The axial control coil of a magnetic bearing is wound on a bobbin, which also lines up two of the bearing's iron parts. Design the bobbin. Heights count from the middle of the pole stack.

- Inside: the laminated pole stack, 170 mm across, from -16 to 16 mm, and a steel pole's land of the same diameter, from 24 to 30.5 mm. They must be concentric. The pole's shoulder lies at 30.5 mm.
- Between them stand 14 magnets, evenly spaced, from 16 to 24 mm. The coil's two leads pass inward between two of these.
- Outside: a steel ring with a 194 mm bore.
- At the other end, steel half rings slide in sideways at -24.4 mm and must not touch it.
- Coil: 300 turns of 1.06 mm copper wire, 3 A steady and 5 A at lift-off, with quickly changing current. It is impregnated with resin.
- Vacuum.
- 300 a year.

The bobbin surrounds the magnetic core, so a metal one would act as a shorted turn and delay the coil's field. I turn it from wound glass-epoxy tube, G10, which insulates as well.

Its 170.05 mm bore slides over both pole stack and land with 0.05 mm of play, and so centres one on the other. Once wound, with its leads drawn inward, the bobbin can't pass over the stack: it goes on the land first, and the stack follows with the magnets. One end meets the pole's shoulder at 30.5 mm. The other stops at -23.7 mm, 0.7 mm clear of the half rings as they slide in.

The wall under the winding is 2 mm thick. Cheeks of about 3 mm leave a channel 48.5 mm long and nearly 10 mm deep. With its enamel the wire is about 1.16 mm thick and lies 41 turns to a layer, so 300 turns need eight layers, 9.3 mm; the last 0.6 mm or so is for resin. The cheeks are 193.7 mm across and slip into the 194 mm ring.

A 3 mm eye at a height of 20 mm, midway between two magnets, lets the leads through. But it lies under every layer, 7.5 mm from the nearer cheek, so with the eye alone the coil's outer end would have no way to it. A groove in the floor of the channel, 3 mm wide and 1.3 mm deep, therefore runs from the eye to the cheek at 27.5 mm; 0.7 mm of wall is left under it. Its corners at the cheek may stay round from the cutter. Both leads are laid in the groove before the first turn. The outer one is a piece of its own: it stands up along the cheek, and the last turn is soldered to it. It takes the place of one turn in each layer, but eight layers of 40 still hold the 300, and the eighth is half empty, which leaves room for the insulated joint.

The model, in OpenSCAD:

```openscad
// Coil former.

$fn = 360;

SLIP = 0.05;
GAP = 0.5;
TARGET_L = 36;
THRUST_T = 12;
THRUST = TARGET_L / 2 + THRUST_T;
STACK_D = 170;
STACK_L = 32;
BIAS = [18, 22, 8];
BIAS_COUNT = 14;
BIAS_FACE = STACK_L / 2 + BIAS[2];
POLE_IN = THRUST + GAP;
FORMER_D = 174;
FORMER_CHEEK = 3;
FORMER_EYE = 3;
FORMER_GROOVE = 1.3;  // depth; it is as wide as the eye
FORMER_LEADS = [5.5 * 360 / BIAS_COUNT, 20];  // compass angle, z
IRON_BORE = 194;

// A flat on a round body's side: z points out.
module radial(way, r, z) {
    rotate([0, 0, way]) translate([r, 0, z]) rotate([0, 90, 0]) children();
}

// Half section of a ring, with its four corners chamfered by edge.
module ring_section(outer, inner, z0, z1, edge) {
    a = inner / 2;
    b = outer / 2;
    polygon([
        [a, z0 + edge], [a + edge, z0], [b - edge, z0], [b, z0 + edge],
        [b, z1 - edge], [b - edge, z1], [a + edge, z1], [a, z1 - edge]
    ]);
}

difference() {
    rotate_extrude() difference() {
        ring_section(IRON_BORE - 0.3, STACK_D + SLIP, 0.3 - BIAS_FACE, POLE_IN, 0.5);
        // winding space between the cheeks
        translate([FORMER_D / 2, FORMER_CHEEK - BIAS_FACE])
            square([(IRON_BORE - FORMER_D) / 2, POLE_IN + BIAS_FACE - 2 * FORMER_CHEEK]);
    }
    // leads, between two magnets
    radial(FORMER_LEADS[0], FORMER_D / 2, FORMER_LEADS[1])
        translate([0, 0, -3]) cylinder(d = FORMER_EYE, h = 4);
    // groove that takes both leads under the winding, from the eye to the cheek
    radial(FORMER_LEADS[0], FORMER_D / 2, FORMER_LEADS[1])
        translate([FORMER_LEADS[1] + FORMER_CHEEK - POLE_IN, -FORMER_EYE / 2, -FORMER_GROOVE])
            cube([POLE_IN - FORMER_CHEEK - FORMER_LEADS[1], FORMER_EYE, FORMER_GROOVE + 1]);
}
```
